The base of a rolling axle jack has a side beam that spans 1,105 mm between two end hangers; 150 a year are needed. Beside it stands a 25 mm rack plate, whose outer face lies 56 mm inside the base's outer face. From one end, on the beam's centre line, a 40 mm pivot pin passes through at 42.5 mm, and another 40 mm pin must be pushed in through the beam at 232.5 mm. A 69.5 mm roller runs along the same line and reaches 17.5 mm in past the rack plate, and its axle ends 11 mm from the outer face. With the lift down the centre line is 85 mm above the floor, and loaded platforms sag up to 22 mm. Of the 20 kN m that the ram puts into the base, this beam should carry 5.

A channel suits the job: its back takes the pins, its hollow leaves room for the roller, and the rack plate closes it to a box. It is made from 10 mm S355, drilled, welded into the base and powder-coated.

The floor sets the height. With 85 mm less 22 mm of sag, only 63 mm may hang below the centre line, so the channel is 120 mm high and keeps 3 mm. Its 10 mm back stays 1 mm clear of the axle's end, and the 100 mm between the flanges clears the roller. The flanges are 56 mm wide, to meet the rack plate.

On its own the channel has a section modulus of about 70,000 mm³, so 5 kN m gives some 71 MPa. Both holes are 40.5 mm, for easy entry of the pins. They lie at mid-height, where they cost only about 1 % of the bending strength.

CAD program (FreeCAD, mm):

```python
"""Jack channel. Its length runs along z from the middle, so the end that the pins are measured from is at z = -552.5.
Its height runs along x, and its outer face lies at y = 0. PIVOT_Y is a place along z, and RAM_FOOT runs on from there."""

import FreeCAD as App
import Part
from FreeCAD import Vector

PLAY = 0.5  # pins keep the size of their bright bar, and their holes are this much larger
JACK_L = 1105
CHANNEL_H, CHANNEL_B, CHANNEL_T = 120, 56, 10
JACK_PIN = 40
PIVOT_Y = -510
RAM_FOOT = 190


def channel(back, flange, t, length):
    inside = Part.makeBox(back - 2 * t, flange, length, Vector(-back / 2 + t, t, -length / 2))
    return Part.makeBox(back, flange, length, Vector(-back / 2, 0, -length / 2)).cut(inside)


holes = [
    Part.makeCylinder((JACK_PIN + PLAY) / 2, CHANNEL_T + 2, Vector(0, -1, z), Vector(0, 1, 0))
    for z in (PIVOT_Y, PIVOT_Y + RAM_FOOT)
]

result = channel(CHANNEL_H, CHANNEL_B, CHANNEL_T, JACK_L).cut(holes)
Part.show(result)
```
